- Needed: 100 a year. It is the sealed, greased case in which one worm drives both fingers of a robot's gripper.
- Datum: z is the worm's axis, positive away from the fingertips. The finger axes lie along y at x ±18.2, z 0.
- Worm bearings: 22 mm outside, held by end plates 30 (x) × 26 mm at z ±23, with M3 at (±11.5, ±8.5). Thrust 1.2 kN.
- Worm wheels: 10 mm wide, 25.3 mm across, fitted from the sides. Their shafts turn in the case on bronze journals of 12 mm.
- Each finger straddles the case with a fork 20.1 mm inside and 30 mm outside, 8.6 mm in radius at its axis, and swings 42° outward.
- Side covers: M2.5 at y ±6.3, z ±18.5.
- Gripper housing from z 23: 54 × 32 mm outside, bore 49 × 28 with 6.5 mm corners, M4 through its sides at y ±4.5, z 28.
- Outdoors, with grit.

The worm and both wheels need bores held in one relation, so the case is a single 6061 block, 54 × 32 × 56 mm over all, milled from all sides. The worm's seat is bored straight through, and the journal bores are reamed in line. Hard anodising gives the bronze journals a hard surface to turn in.

From each side a pocket 11 × 30 mm reaches to 5 mm from the centre, so it opens into the worm's bore and the wheel can mesh. Outside the pockets the block is cut back to two cheeks, 19.8 mm over their outer faces, which leaves a fork 0.15 mm on each side. The cheek walls are 4.4 mm thick and carry the journals.

Two tongues, 10 mm long, enter the housing and take its M4 screws. The 31 mm gap between them clears the 30 mm end plate.

CAD program (CadQuery, mm):

```python
"""Gripper block. The greased case of the worm and both its wheels."""

from math import cos, radians, tan
import cadquery as cq

METRIC = {2: (0.4, 1.6, 2.4), 2.5: (0.45, 2.05, 2.9), 3: (0.5, 2.5, 3.4), 4: (0.7, 3.3, 4.5), 5: (0.8, 4.2, 5.5),
          6: (1, 5, 6.6), 8: (1.25, 6.8, 9), 12: (1.75, 10.2, 12.5)}
LEAD_IN = 0.5
PRESS = 0.02  # the bearings' seat is bored half of this under their diameter
MODULE = 1.25
WORM_PD = 15
LEAD_ANGLE = 4.8
FACE_MODULE = MODULE / cos(radians(LEAD_ANGLE))
WORM_END = 23
WORM_BEARING = (8, 22, 7, 13)  # angular contact, face to face: each bears 4 kN of thrust, and gets 1.2 kN at most
WORM_SEAT = WORM_BEARING[1] - PRESS / 2
WORM_PLATE = (30, 26, 4)
WORM_PLATE_SCREWS = [(x, y) for x in (-11.5, 11.5) for y in (-8.5, 8.5)]
FINGER_TEETH = 17
FINGER_CENTRES = round((WORM_PD + FINGER_TEETH * FACE_MODULE) / 2, 1)
BLOCK = (54, 32)
JOURNAL_D = 12
FORK_R = 8.6
FORK_GAP = 20.1
CHEEK = FORK_GAP / 2 - 0.15
WHEEL_POCKET, POCKET_FLOOR = (11, 30), 5
KNUCKLE_COVER_SCREWS = [(x, y) for x in (-6.3, 6.3) for y in (-18.5, 18.5)]
GRIPPER_BORE, GRIPPER_LAP = (49, 28, 6.5), 10
SIDES = (-1, 1)


def bore(d, end):
    """A bore along z, from -end to end, with both its mouths broken."""
    r = d / 2
    return (
        cq.Workplane("XZ")
        .polyline([(0, -end), (r + LEAD_IN, -end), (r, LEAD_IN - end), (r, end - LEAD_IN), (r + LEAD_IN, end), (0, end)])
        .close()
        .revolve(360, (0, 0), (0, 1))
    )


def tap(plane, points, size, depth):
    """Blind tapped holes, down from the plane."""
    pitch, core, _ = METRIC[size]
    bottom = depth + 2 * pitch
    tip = bottom + core / 2 / tan(radians(70))
    hole = (
        cq.Workplane("XZ")
        .polyline([(0, 0), (size / 2, 0), (size / 2, -depth), (core / 2, -depth), (core / 2, -bottom), (0, -tip)])
        .close()
        .revolve(360, (0, 0), (0, 1))
        .val()
    )
    return cq.Workplane(plane).pushPoints(points).eachpoint(lambda loc: hole.moved(loc), True)


(wide, thick), (long, across, r) = (size / 2 for size in BLOCK), GRIPPER_BORE
plate, room = WORM_PLATE[0] / 2 + 0.5, FORK_R + 0.6

# enters the housing
lips = (
    cq.Workplane("XY", origin=(0, 0, WORM_END))
    .rect(long - 0.1, across - 0.1)
    .extrude(GRIPPER_LAP)
    .edges("|Z")
    .fillet(r)
    .cut(cq.Workplane("XY", origin=(0, 0, WORM_END)).rect(2 * plate, 2 * thick).extrude(GRIPPER_LAP))
)
block = cq.Workplane("XY").box(2 * wide, 2 * thick, 2 * WORM_END).union(lips)

recess = [(FINGER_CENTRES - room, room), (2 * wide, room), (2 * wide, -2 * WORM_END), (plate, -2 * WORM_END), (plate, -14), (FINGER_CENTRES - room, -7.5)]
for side in SIDES:
    pocket = (
        cq.Workplane("XY")
        .box(wide - POCKET_FLOOR, *WHEEL_POCKET)
        .edges("|X")
        .fillet(3.2)
        .translate((side * (wide + POCKET_FLOOR) / 2, 0, 0))
    )
    block = block.cut(pocket)
    for way in SIDES:
        # for the finger's fork
        fork = (
            cq.Workplane("XZ")
            .workplane(offset=way * CHEEK)
            .polyline([(side * x, z) for x, z in recess])
            .close()
            .extrude(way * (thick - CHEEK))
            .edges("|Y")
            .fillet(6.5)
        )
        block = block.cut(fork)
    knuckle = bore(JOURNAL_D, CHEEK).rotate((0, 0, 0), (1, 0, 0), 90).translate((side * FINGER_CENTRES, 0, 0))
    face = cq.Plane((side * wide, 0, 0), (0, side, 0), (side, 0, 0))
    block = block.cut(knuckle).cut(tap(face, KNUCKLE_COVER_SCREWS, 2.5, 5))

# The bore for the worm's two bearings, and the holes for its two plates
block = block.cut(bore(WORM_SEAT, WORM_END))
for end in SIDES:
    block = block.cut(tap(cq.Plane((0, 0, end * WORM_END), (1, 0, 0), (0, 0, end)), WORM_PLATE_SCREWS, 3, 5))

gripper_screws = (
    cq.Workplane("YZ")
    .pushPoints([(y, WORM_END + GRIPPER_LAP / 2) for y in (-4.5, 4.5)])
    .circle(4 / 2)
    .extrude(wide, both=True)
)
result = block.cut(gripper_screws)
```
